A flat filter closes the dirt tray of a pool cleaner. Water rises through it at 10 m³/h; the owner lifts it out and rinses it after each run. Design the frame that carries its cloth.

Datum: tray centre; heights above the pool floor, mm.
- Cloth: polyester mesh 348 × 212, 0.3 thick, corners R4, underside at 68.4. It must stay flat and not come loose.
- Tray: a 2.2 wall, outside 360.8 × 224.8, corners R10, top at 59, to be closed all round.
- Tray stays at the ends from x ±183.3; side walls at y ±122.
- Hold-down ribs of the upper shell press at height 71: on the ends from x ±171 outward at y ±55 and ±95, and on the sides from y ±106 outward at x ±22 and ±66. From y ±115 outward the side ribs reach down to 61.2.
- Chlorinated water, sun while drying.
- 50,000 a year.

Rinsing and handling ask for a tough, light frame, and the cloth must be held along its whole edge. PP moulded over the mesh does both in one shot: the 9 mm rim grips 3 mm of cloth all round. PP shrinks by about 1.5%, 5 mm over the cloth's length, which would leave the cloth slack; it must therefore be stretched by as much in the mould, so that it stays flat. The PP must be a UV-stabilised grade, because plain PP turns brittle in the sun.

A skirt 2.2 mm thick stands on the tray's wall at 59, so the joint closes under the ribs that press on the rim at 71. A cross of 6 mm bars divides the cloth into four panes of 168 × 100 mm. The bars lie above the mesh, because the stream pushes upward and presses the cloth against them. Once the cloth is clogged, the pump's 0.02 bar puts about 50 N on the short bar. Level with the rim, this bar would be only 2.3 mm deep and would see nearly 400 MPa, where PP yields at about 30. The short bar is therefore 16 mm deep and the long one 8 mm, and both run 1.5 mm onto the rim; the stress is about 9 MPa and the short bar bows by about 3 mm. The shell leaves 13 mm above the short bar, but only 2 mm above the ends of the long one, which may lean on the shell when the cloth is clogged; that does no harm.

A 1.8 mm flange centres the frame. Its ends reach x ±182, 1.3 mm short of the stays; its side wings reach y ±121, about 1 mm short of the tray's walls. The ends need the larger gap: PP's shrinkage varies by some 0.2%, 0.7 mm over the 364 mm, and drying in the sun at 25 K above the tray adds 1.1 mm. That makes 1.8 mm, against 2.6 mm of play in all. Ends at x ±183 would leave only 0.6 mm, and a long frame would ride up on the stays and open the joint. Even when pushed to one side, the frame still covers 0.9 mm of the tray's wall. The skirt has 2° of draft.

The model, in FreeCAD:

```python
"""Filter frame."""

import math
import FreeCAD as App
import Part
from FreeCAD import Vector

DRAFT = 1
SEAT_X, SEAT_Y, SEAT_Z, SEAT_R, SEAT_WALL = 180, 112, 59, 10, 2.2
FILTER_TOP, FILTER_RIM, FILTER_BAR, FILTER_FLANGE = 71, 9, 6, 1.8
SHORT_BAR_H, LONG_BAR_H, BAR_LAP = 16, 8, 1.5  # the bars' depths above the cloth, and how far they run onto the rim
FILTER_WING_X, FILTER_WING_Y, FILTER_LIP_X = 166, 121, 182  # the ends leave room for shrinkage and warmth
MESH_Z, MESH_T, MESH_GRIP, MESH_R = 68.4, 0.3, 3, 4
MESH_X, MESH_Y = (edge - FILTER_RIM + MESH_GRIP for edge in (SEAT_X, SEAT_Y))
PIP_X, PIP_Y, PIP_D, PIP_H = 174, 106, 6, 2.5


def taper(length, angle=DRAFT):
    return length * math.tan(math.radians(angle))


def rounded(half_x, half_y, r, z, at=(0, 0)):
    x, y = at
    corners = [(1, 1), (-1, 1), (-1, -1), (1, -1)]
    if not r:
        points = [Vector(x + sx * half_x, y + sy * half_y, z) for sx, sy in corners]
        return Part.makePolygon(points + points[:1])
    arcs = [
        Part.makeCircle(r, Vector(x + sx * (half_x - r), y + sy * (half_y - r), z), Vector(0, 0, 1), 90 * i, 90 * i + 90)
        for i, (sx, sy) in enumerate(corners)
    ]
    edges = []
    for arc, following in zip(arcs, arcs[1:] + arcs[:1]):
        edges += [arc, Part.makeLine(arc.Vertexes[-1].Point, following.Vertexes[0].Point)]
    return Part.Wire(edges)


def plate(wire, height):
    return Part.Face(wire).extrude(Vector(0, 0, height))


def block(half_x, half_y, z0, z1, draft=DRAFT, r=0):
    """A drafted block that has these sizes at z0 and shrinks toward z1."""
    less = taper(abs(z1 - z0), draft)
    return Part.makeLoft([rounded(half_x, half_y, r, z0), rounded(half_x - less, half_y - less, r and r - less, z1)], True, True)


def make_filter_mesh():
    return plate(rounded(MESH_X, MESH_Y, MESH_R, MESH_Z), MESH_T)


under = MESH_Z - 1.2
part = block(SEAT_X, SEAT_Y, FILTER_TOP, SEAT_Z, -2, SEAT_R)
part = part.makeFillet(1.5, [e for e in part.Edges if e.CenterOfMass.z > FILTER_TOP - 0.01])
part = part.multiFuse([
    plate(rounded(FILTER_LIP_X, SEAT_Y + 3, SEAT_R + 3, SEAT_Z), FILTER_FLANGE),
    plate(rounded(FILTER_WING_X, FILTER_WING_Y, 2, SEAT_Z), FILTER_FLANGE),
]).removeSplitter()
part = part.cut(block(SEAT_X + 0.4 - SEAT_WALL, SEAT_Y + 0.4 - SEAT_WALL, SEAT_Z, under, 2, SEAT_R - SEAT_WALL))
pane_x, pane_y = SEAT_X - FILTER_RIM, SEAT_Y - FILTER_RIM
part = part.cut(plate(rounded(pane_x, pane_y, 2, under), MESH_Z - under))
for sx in (-1, 1):
    for sy in (-1, 1):
        at = (sx * (pane_x + FILTER_BAR / 2) / 2, sy * (pane_y + FILTER_BAR / 2) / 2)
        part = part.cut(plate(rounded((pane_x - FILTER_BAR / 2) / 2, (pane_y - FILTER_BAR / 2) / 2, 2, MESH_Z, at), 5))
part = part.cut(make_filter_mesh()).removeSplitter()

# the bars stand up above the rim, to carry a clogged cloth
cloth = MESH_Z + MESH_T
part = part.multiFuse([
    block(FILTER_BAR / 2, pane_y + BAR_LAP, FILTER_TOP, cloth + SHORT_BAR_H),
    block(pane_x + BAR_LAP, FILTER_BAR / 2, FILTER_TOP, cloth + LONG_BAR_H),
]).removeSplitter()

pips = []
for x in (-PIP_X, 0, PIP_X):
    for y in (-PIP_Y - 0.5, PIP_Y + 0.5):
        base = Vector(x, y, FILTER_TOP)
        pips.append(Part.makeCylinder(PIP_D / 2, PIP_H, base).cut(Part.makeCylinder(PIP_D / 2 - 1.6, PIP_H, base)))
part = part.multiFuse(pips).removeSplitter()

result = part
Part.show(result)
```
